In a small humanoid's shoulder, this fork joins the output of one servo to the next servo, whose axis crosses the first at a right angle, 28 mm further out. The first output ends in a 20 mm disc with a central screw and four M2 threads on a 10 mm square; its face is the datum. The second servo and its holder need 47.5 mm between the fork's arms, centred on the first axis. At one end its output has a 7.8 mm hub and four M2 screws on a 10 mm square. At the other is a ball bearing, 7 mm outside with an 8.1 mm flange. Each servo gives 0.7 N m steadily and 2 N m when stalled. Two are needed a year, for indoor use with falls.

I fold a U from 1.2 mm 5052 aluminium, laser-cut and anodised black. The disc and the hub each get an 8 mm hole with four 2.2 mm holes round it. The bearing's seat is reamed to 7.02 mm for bonding, as 1.2 mm of sheet is too thin to hold a press fit. The second servo's torque enters through one arm only and twists the web on its way to the disc. So the web is 26 mm wide, and the arms taper to 20 mm with round ends. In one layer, steady torque would give 3 × 700 / (26 × 1.2²) = 56 MPa of shear. A 2 N m stall would give 160 MPa, above a yield of about 110 MPa, so a single web would stay twisted after the first full stall, and a controller that cuts the stall short acts too late. So the web has a second layer of the same 1.2 mm sheet, with the disc's five holes. It is an angle, which runs from the disc's far edge to the hub's arm and up that arm to 14 mm above the datum, as a flat plate would leave the fold in one layer. It is bonded inside the yoke and held by the disc's four screws, 1 mm longer, and by two M2 × 5 screws with nuts, 16 mm apart in the hub's arm. These two pass the angle's half of a stall at 1000 / 16 = 63 N each. Each layer takes half of a stall, 3 × 2000 / (2 × 26 × 1.2²) = 80 MPa. The second servo's holder swings 22.3 mm from its axis, which leaves 1.7 mm over the screw heads. Up to 14 mm above the datum, the angle and the ends of its two screws take 3.8 mm of the 47.5 mm between the arms. The servo's case passes there 5.2 mm from the hub's arm, so it clears them by 1.4 mm. The controller must still cut stalls short, and the yoke needs a test.

CAD program (FreeCAD, mm):

```python
"""Shoulder yoke."""

import FreeCAD as App
import Part
from FreeCAD import Vector

T = 1.2  # sheet thickness
BEND = 1.2  # inside radius
STRIP = 20  # width of the arms at the second axis
M2_CLEAR = 2.2
CASE_DOWN = 27
SPLINE_TOP = 14.5
HORN_HOLE = 8
HORN_SQUARE = 10
CHEEK = SPLINE_TOP + 0.2  # a fork's cheek slides over the spline, and the horn goes on outside it
HORN_HOLES = [(i * HORN_SQUARE / 2, j * HORN_SQUARE / 2) for i in (-1, 1) for j in (-1, 1)]
BEARING_W = 3
FLANGE_T = 0.8
BEARING_SEAT = 7.02  # reamed; the ring is set in with retaining compound on the bench, flange outside
PIVOT_L = 3
PIVOT_CHEEK = PIVOT_L + BEARING_W - FLANGE_T - T  # from a holder's inside to the fork's inside
ARM_FLOOR = CASE_DOWN + 1.8  # room for screw heads under the case
SHOULDER_REACH, SHOULDER_YOKE_W = 28, 26
ANGLE_TOP = 14  # second layer of the web, turned up along the hub's arm
ANGLE_SCREWS = [(x, 10) for x in (-8, 8)]  # through that arm, with their nuts beside the servo's case and clear of it
YOKE_IN = CHEEK + ARM_FLOOR + PIVOT_CHEEK
X = Vector(1, 0, 0)


def at_y(y):
    """Placement for work in x and z; it faces -y."""
    return App.Placement(Vector(0, y, 0), App.Rotation(X, 90))


def folded(width, *corners):
    """Folded sheet, centred on x = 0. Its outside runs through the corners in y and z, turning left at each."""
    outside = [Vector(-width / 2, y, z) for y, z in corners]
    across = [X.cross((b - a).normalize()) * T for a, b in zip(outside, outside[1:])]
    inside = [p + before + after for p, before, after in zip(outside, [Vector(), *across], [*across, Vector()])]
    edges = []
    for points, radius in ((outside, BEND + T), (inside, BEND)):
        start = points[0]
        for before, corner, after in zip(points, points[1:], points[2:]):
            bend_start = corner + (before - corner).normalize() * radius
            bend_end = corner + (after - corner).normalize() * radius
            centre = bend_start + bend_end - corner
            middle = centre + (corner - centre).normalize() * radius
            edges.append(Part.makeLine(start, bend_start))
            edges.append(Part.Arc(bend_start, middle, bend_end).toShape())
            start = bend_end
        edges.append(Part.makeLine(start, points[-1]))
    edges.append(Part.makeLine(outside[0], inside[0]))
    edges.append(Part.makeLine(outside[-1], inside[-1]))
    section = Part.Face(Part.Wire(Part.sortEdges(edges)[0]))
    return section.extrude(X * width)


def holes(placement, d, centres, depth):
    """Round holes of one size."""
    cylinders = []
    for x, y in centres:
        cylinder = Part.makeCylinder(d / 2, depth)
        cylinder.Placement = placement * App.Placement(Vector(x, y, 0), App.Rotation())
        cylinders.append(cylinder)
    return cylinders


def horn_face(placement, depth, centre=(0, 0)):
    """The 8 mm hole and the four screw holes that meet a horn."""
    screws = [(centre[0] + x, centre[1] + y) for x, y in HORN_HOLES]
    return holes(placement, HORN_HOLE, [centre], depth) + holes(placement, M2_CLEAR, screws, depth)


width = SHOULDER_YOKE_W
reach = SHOULDER_REACH

side, end = YOKE_IN / 2 + T, reach + STRIP  # the outline trims the arms to their round ends
yoke = folded(width, (-side, end), (-side, 0), (side, 0), (side, end))
# The angle is cut and folded by itself, then bonded in
angle = folded(width, (-STRIP / 2, T), (side - T, T), (side - T, ANGLE_TOP))
yoke = yoke.fuse(angle).removeSplitter()

corners = [(STRIP / 2, reach), (width / 2, 8), (width / 2, 0), (-width / 2, 0), (-width / 2, 8), (-STRIP / 2, reach)]
points = [Vector(x, -side, z) for x, z in corners]
round_end = Part.Arc(points[-1], Vector(0, -side, reach + STRIP / 2), points[0]).toShape()
outline = Part.Face(Part.Wire(Part.makePolygon(points).Edges + [round_end]))
yoke = yoke.common(outline.extrude(Vector(0, 2 * side, 0)))

cuts = horn_face(App.Placement(), 2 * T)
cuts += holes(at_y(side), M2_CLEAR, ANGLE_SCREWS, 2 * T)
cuts += horn_face(at_y(side), T, (0, reach))
cuts += holes(at_y(-side + T), BEARING_SEAT, [(0, reach)], T)

result = yoke.cut(cuts).removeSplitter()
Part.show(result)
```
